Each side of a forklift-shaped exhibit needs a wheel arch that reads as one smooth curve and also carries the front of the overhead guard. It starts upright on a foot plate and ends level against a mounting plate on the mast, whose joint is centred 892 mm forward of and 853 mm above the centre of its foot; a raked guard pillar, 50 mm square, stands on top of it 585 mm forward of the foot. The pillar rests on it with about 120 N and pulls up with 700 N when a visitor leans on the lever's stop, and two are needed a year, indoors.

One length of 50 × 50 × 2 tube in S235 makes both the curve and the beam. It is rolled through a quarter circle, since a mitred corner wouldn't read as a wheel arch.

The radius is 550 mm on the centre line. That leaves 303 mm straight above the foot and 342 mm straight before the mast. The pillar's raked foot ends about 334 mm from the mast plate, so it still lands on flat tube. A radius above about 558 mm would put its rear edge on the curve and call for a shaped cut.

For the load, suppose the mast end alone held the 700 N, 307 mm away. The tube would see 700 × 307 / 5,660 = 38 MPa, far below the yield of 235. Both ends are cut square and welded to their plates. The same piece serves either side of the machine.

The part in FreeCAD (millimetres):

```python
"""Arch. From its foot up, and forward to the mast."""

import FreeCAD as App
import Part
from FreeCAD import Vector


def box(w, h, wall):
    """A stock hollow section."""
    return {"type": "box", "w": w, "h": h, "wall": wall, "r": 2 * wall}


BASE_TOP = 60
PAD_T, FOOT_T = 12, 10
FOOT_TOP = BASE_TOP + PAD_T + FOOT_T
MAST = {"type": "channel", "w": 120, "h": 100, "wall": 6}
MAST_Y = 105
MAST_REAR = MAST_Y + MAST["w"] / 2
FRAME_TUBE = box(50, 50, 2)
KNEE_Z = 960
HALF_TUBE = FRAME_TUBE["w"] / 2
ARCH_Y, ARCH_R, ARCH_Z = 1070, 550, KNEE_Z - HALF_TUBE
ARCH_SHIM_T = 3  # chosen from 0 to 6 to suit the welded guard
ARCH_FLANGE_Y = MAST_REAR + ARCH_SHIM_T
ARCH_REACH = ARCH_Y - ARCH_FLANGE_Y - FOOT_T


def rounded_rectangle(w, h, r):
    """A face in XY, centred on the origin."""
    x, y = w / 2, h / 2
    z = Vector(0, 0, 1)
    return Part.Face(Part.Wire([
        Part.makeLine(Vector(x, r - y, 0), Vector(x, y - r, 0)),
        Part.makeCircle(r, Vector(x - r, y - r, 0), z, 0, 90),
        Part.makeLine(Vector(x - r, y, 0), Vector(r - x, y, 0)),
        Part.makeCircle(r, Vector(r - x, y - r, 0), z, 90, 180),
        Part.makeLine(Vector(-x, y - r, 0), Vector(-x, r - y, 0)),
        Part.makeCircle(r, Vector(r - x, r - y, 0), z, 180, 270),
        Part.makeLine(Vector(r - x, -y, 0), Vector(x - r, -y, 0)),
        Part.makeCircle(r, Vector(x - r, r - y, 0), z, 270, 360),
    ]))


def section(stock):
    """The outline of a stock section."""
    outer = rounded_rectangle(stock["w"], stock["h"], stock["r"])
    inner = rounded_rectangle(stock["w"] - 2 * stock["wall"], stock["h"] - 2 * stock["wall"], stock["r"] - stock["wall"])
    return outer.cut(inner).Faces[0]


height = ARCH_Z - FOOT_TOP
profile = section(FRAME_TUBE)
bend_start = profile.translated(Vector(0, 0, height - ARCH_R))
bend_centre = Vector(0, -ARCH_R, height - ARCH_R)
bend_end = bend_start.rotated(bend_centre, Vector(1, 0, 0), 90)

upright = profile.extrude(Vector(0, 0, height - ARCH_R))
bend = bend_start.revolve(bend_centre, Vector(1, 0, 0), 90)
forward = bend_end.extrude(Vector(0, ARCH_R - ARCH_REACH, 0))

result = upright.multiFuse([bend, forward]).removeSplitter()
Part.show(result)
```
